- Job: air cylinder and frame of a two-finger gripper. Datum: centre of the base, z up, millimetres.
- Piston: 19.9 across, with an O-ring; its upper stop is at z = 30.75. A 9.93 mm rod, 9.945 with its nickel, leaves upward through a 10 × 14 × 2.8 U-cup.
- End cap: 19.92 across, top at z = 8, on a DIN 472 21 × 1 ring.
- Fingers: 11.92 wide, on 4.97 mm pins along y at x = ±14.75, z = 50.5; they sweep 7.7 below the pins. M4 × 4 set screws lock the pins.
- Machine: M5 screws at (16, 9) and (−16, −9), spigot 21 × 1; M4 screws into both broad faces.
- Two M5 air fittings on one narrow side; two round 4 mm switches, flush, on the other.
- Air 0.6 MPa, proof 1.05. Dry, indoors.
- Room 48 × 40. 2,000 a year.

The switch grooves set the process. They are undercut, 4.3 mm round with a 3.1 mm mouth, and an extruded 6063-T6 section brings them free. The saw, lathe and mill do the rest.

The section is 42 × 36 mm: a 12 mm finger slot between two 12 mm cheeks. The slot is 15 mm deep, which leaves 0.8 mm under the sweeping fingers.

The cylinder, the seal's seat and the rod guide are bored from the base. A 20° cone leads the O-rings in, and a relief of 20.8 mm carries the piston's ring past the lower air hole. The U-cup snaps in behind a 13 mm throat, and air pressure holds it against the shoulder above.

The M4 holes are blind, since threads right through would break into the switch grooves.

At proof pressure the 5.5 mm wall beside the base threads sees 1.05 × 10.4/5.5 = 2 MPa. Hard anodising, 25 µm, gives piston and rod a hard surface; it takes 0.025 mm off each bore.

The part in CadQuery (millimetres):

```python
"""Body."""

import math
import cadquery as cq

TAP_DRILL = {4: 3.3, 5: 4.2, 6: 5.0}
DRILL_POINT = 118
EDGE = 0.3  # broken edges and small lead-ins
SEAL_LEAD_ANGLE = 20  # lead-ins that a seal passes
SEAL_SLOPE = math.tan(math.radians(SEAL_LEAD_ANGLE))
BODY_W, BODY_D, BODY_H = 42, 36, 57
CORNER_R = 0.4
SLOT_W, SLOT_DEPTH = 12, 15
SLOT_FLOOR = BODY_H - SLOT_DEPTH
PIVOT_X, PIVOT_Z = 14.75, 50.5
PIVOT_D, PIVOT_SINK = 5, 5.2
PIVOT_LEAD = 6  # countersink in the back, where the pins go in
SET_M = 4
SET_SINK = 5
SET_Y = (SLOT_W + BODY_D) / 4
FACE_M, FACE_Z, FACE_SINK = 4, 35, 5.4
FACE_DEPTH, FACE_DRILL_DEPTH = 8, 10.5  # blind in both faces, clear of the switch grooves
GROOVE_D, GROOVE_MOUTH, GROOVE_LIP_R = 4.3, 3.1, 0.3
GROOVE_X, GROOVE_Y = 18.7, 3.1
BASE_M, BASE_X, BASE_Y = 5, 16, 9
BASE_DEPTH, BASE_DRILL_DEPTH, BASE_SINK = 10, 12.5, 5.6
RECESS_D, RECESS_DEPTH = 21, 1.5
BORE_D, BORE_START, BORE_END = 20, 3.5, 30.75
RING_GROOVE_D, RING_GROOVE_W = 22, 1.1  # DIN 472 for a 21 mm bore
GALLERY_D, GALLERY_W = 20.8, 1.4  # relief with ramps, in which the piston seal passes the lower orifice untouched
GUIDE_D = 10
GLAND_D, GLAND_W = 14, 3.2  # seat of a 10 x 14 U-cup
THROAT_D, THROAT_MOUTH, THROAT_L = 13, 14.2, 2  # the U-cup is pushed straight through this cone and snaps in behind it
GLAND_Z = BORE_END + THROAT_L
PORT_M, PORT_DEPTH, PORT_DRILL_DEPTH, PORT_SINK = 5, 5.5, 7.5, 5.4
OPEN_PORT_Z, CLOSE_PORT_Z = 9.2, 26
ORIFICE_D = 1  # radial, from each port into the bore; it limits the piston's speed


def point_length(d):
    """Length of a twist drill's point."""
    return d / 2 / math.tan(math.radians(DRILL_POINT / 2))


def ramp(large, small):
    """Length of a seal's lead-in between two diameters."""
    return (large - small) / 2 / SEAL_SLOPE


def half_section(points):
    """A turned piece's half section from (radius, z) corners."""
    return cq.Workplane("XZ").polyline(points).close()


def blind_thread(points, m, sink, depth, drill_depth):
    """Cuts a countersunk, tapped hole that ends in the drill's point."""
    core = TAP_DRILL[m]
    thread = half_section([
        (0, 0), (sink / 2, 0), (m / 2, -(sink - m) / 2), (m / 2, -depth),
        (core / 2, -depth), (core / 2, -drill_depth), (0, -drill_depth - point_length(core)),
    ]).revolve(360, (0, 0), (0, 1)).val()
    return points.cutEach(lambda loc: thread.moved(loc), True)


def body_section():
    """The extruded section: a rectangle with two switch grooves in its left side."""
    mouth_x = -GROOVE_X - GROOVE_D / 2
    return (
        cq.Workplane("XY")
        .rect(BODY_W, BODY_D)
        .extrude(BODY_H)
        .pushPoints([(-GROOVE_X, -GROOVE_Y), (-GROOVE_X, GROOVE_Y)])
        .circle(GROOVE_D / 2)
        .cutBlind(BODY_H)
        .pushPoints([(mouth_x, -GROOVE_Y), (mouth_x, GROOVE_Y)])
        .rect(GROOVE_D, GROOVE_MOUTH)
        .cutBlind(BODY_H)
        .edges("|Z and <X")
        .filter(lambda e: abs(e.Center().y) < SLOT_W / 2)
        .fillet(GROOVE_LIP_R)
    )


def bore_wall():
    """(radius, z) corners of the cylinder, from the lead-in past the gallery to its end."""
    bore, gallery, slope = BORE_D / 2, GALLERY_D / 2, ramp(GALLERY_D, BORE_D)
    low, high = OPEN_PORT_Z - GALLERY_W / 2, OPEN_PORT_Z + GALLERY_W / 2
    return [(RECESS_D / 2, BORE_START), (bore, BORE_START + ramp(RECESS_D, BORE_D)),
            (bore, low - slope), (gallery, low), (gallery, high), (bore, high + slope), (bore, BORE_END)]


def is_broken(edge):
    """True for the edges of both ends and of the slot's entries."""
    c = edge.Center()
    at_end = c.z < 1e-3 or c.z > BODY_H - 1e-3
    at_entry = abs(c.x) > BODY_W / 2 - 1e-3 and abs(c.y) < SET_Y and c.z > SLOT_FLOOR - EDGE
    return at_end or at_entry


front, back = (
    cq.Workplane(cq.Plane(origin=(0, s * BODY_D / 2, 0), xDir=(-s, 0, 0), normal=(0, s, 0))) for s in (-1, 1)
)
left, right = (
    cq.Workplane(cq.Plane(origin=(s * BODY_W / 2, 0, 0), xDir=(0, s, 0), normal=(s, 0, 0))) for s in (-1, 1)
)
base = cq.Workplane(cq.Plane(origin=(0, 0, 0), xDir=(1, 0, 0), normal=(0, 0, -1)))

# Block with the finger slot, its lead-ins and broken end edges, cut to the extruded section
slot = cq.Workplane("XY", origin=(0, 0, SLOT_FLOOR)).box(BODY_W, SLOT_W, SLOT_DEPTH, centered=(True, True, False))
body = (
    cq.Workplane("XY")
    .rect(BODY_W, BODY_D)
    .extrude(BODY_H)
    .edges("|Z")
    .fillet(CORNER_R)
    .cut(slot)
    .edges()
    .filter(is_broken)
    .chamfer(EDGE)
    .intersect(body_section())
)

# Recess, ring groove, cylinder bore, seal seat and rod guide
mouth, throat, guide = RECESS_D / 2, THROAT_D / 2, GUIDE_D / 2
body = body.cut(half_section([
    (0, 0), (mouth + EDGE, 0), (mouth, EDGE),
    (mouth, RECESS_DEPTH), (RING_GROOVE_D / 2, RECESS_DEPTH),
    (RING_GROOVE_D / 2, RECESS_DEPTH + RING_GROOVE_W), (mouth, RECESS_DEPTH + RING_GROOVE_W),
    *bore_wall(),
    (THROAT_MOUTH / 2, BORE_END), (throat, BORE_END + ramp(THROAT_MOUTH, THROAT_D)), (throat, GLAND_Z),
    (GLAND_D / 2, GLAND_Z), (GLAND_D / 2, GLAND_Z + GLAND_W), (guide, GLAND_Z + GLAND_W),
    (guide, SLOT_FLOOR - EDGE), (guide + EDGE, SLOT_FLOOR), (0, SLOT_FLOOR),
]).revolve(360, (0, 0), (0, 1)))

# Pivot holes and mounting threads in both broad faces
for face, sink in ((front, PIVOT_SINK), (back, PIVOT_LEAD)):
    body = (
        body.copyWorkplane(face)
        .pushPoints([(-PIVOT_X, PIVOT_Z), (PIVOT_X, PIVOT_Z)])
        .cskHole(PIVOT_D, sink, 90, BODY_D / 2)
    )
    body = blind_thread(
        body.pushPoints([(-PIVOT_X, FACE_Z), (PIVOT_X, FACE_Z)]),
        FACE_M, FACE_SINK, FACE_DEPTH, FACE_DRILL_DEPTH,
    )

# Set screw threads, into the pivot holes
for side in (left, right):
    body = (
        body.copyWorkplane(side)
        .pushPoints([(-SET_Y, PIVOT_Z), (SET_Y, PIVOT_Z)])
        .cskHole(SET_M, SET_SINK, 90, BODY_W / 2 - PIVOT_X)
    )

# Air ports, each with its orifice into the bore
ports = [(0, OPEN_PORT_Z), (0, CLOSE_PORT_Z)]
body = blind_thread(
    body.copyWorkplane(right).pushPoints(ports),
    PORT_M, PORT_SINK, PORT_DEPTH, PORT_DRILL_DEPTH,
)
body = body.pushPoints(ports).hole(ORIFICE_D, BODY_W / 2)

# Mounting threads in the base
body = blind_thread(
    body.copyWorkplane(base).pushPoints([(BASE_X, -BASE_Y), (-BASE_X, BASE_Y)]),
    BASE_M, BASE_SINK, BASE_DEPTH, BASE_DRILL_DEPTH,
)

result = body
```
